- Gives a locking plate something to hold on a frame post, so that the isolator seat above cannot creep sideways.
- The post is 177.8 mm square. A cap plate on top, welded on with a fillet all round, overhangs its front face by 28.6 mm.
- The locking plate is 102 mm wide and 3 mm thick. It lies flat against the cap's front edge and reaches 21.5 mm below the cap's underside. Its two lower holes, for M6, are 76 mm apart and 12 mm below that underside.
- Side load: 330 N, a quarter of the cross axis's 1,320 N thrust, if the seat's own bolts slacken.
- The frame is welded, and the holes must still line up afterwards.
- 48 a year, indoors.

The plate needs a face flush with the cap's edge, 28.6 mm out from the post. A standard flat bar of 28.575 × 25.4 mm fills that space under the overhang with its faces as rolled. Its top rear edge has a bevel of 12 mm at 45° over its full length. Left sharp, that edge would strike the fillet between cap and post, and a fillet as large as the post's 9.5 mm wall would hold the bar 9.5 mm proud of the cap. A 10 mm bevel would pass such a fillet by only 0.3 mm if it were flat; 12 mm leaves 1.7 mm for its crown. A bent bracket would need forming and would spring under the screws.

S235 welds straight to the post. The bar is sawn to 100 mm, which leaves 12 mm of metal from each hole's centre to the end. At 25.4 mm high it puts the holes close to mid-height.

The two M6 threads are 11 mm deep in 14 mm holes, so they stay blind and half the bar's depth remains behind them. With 330 N shared by two M6 screws, strength decides nothing. Position does: the threads are cut in a jig after welding, since the heat would move holes made earlier. Paint follows, with the threads masked.

The model, in CadQuery:

```python
"""Lock bar."""

import math
import cadquery as cq

PITCH = {3: 0.5, 4: 0.7, 5: 0.8, 6: 1, 8: 1.25, 10: 1.5, 12: 1.75, 16: 2, 24: 3}
TAP_DRILL = {3: 2.5, 4: 3.3, 5: 4.2, 6: 5, 8: 6.8, 10: 8.5, 12: 10.2, 16: 14, 24: 21}

LOCK_PLATE, LOCK_BAR, LOCK_LENGTH = (102, 68, 3.04), (28.575, 25.4), 100
LOCK_BEVEL = 12  # clears the fillet between cap and post

m, length, grip = 6, 12, LOCK_PLATE[2]
thread = math.ceil(length - grip + 1.5 * PITCH[m] + 0.2)
drill = thread + math.ceil(3 * PITCH[m])

bar = (
    cq.Workplane("XY")
    .box(LOCK_LENGTH, LOCK_BAR[0], LOCK_BAR[1], centered=(True, False, False))
    .translate((0, 0, -LOCK_BAR[1]))
    .edges(">Y and >Z")
    .chamfer(LOCK_BEVEL)  # top rear edge
)

# Blind threads, drilled three pitches deeper.
bar = (
    bar.faces("<Y")
    .workplane(origin=(0, 0, 0))
    .pushPoints([(-38, -12), (38, -12)])
    .cboreHole(TAP_DRILL[m], m, thread, drill)
)

result = bar
```
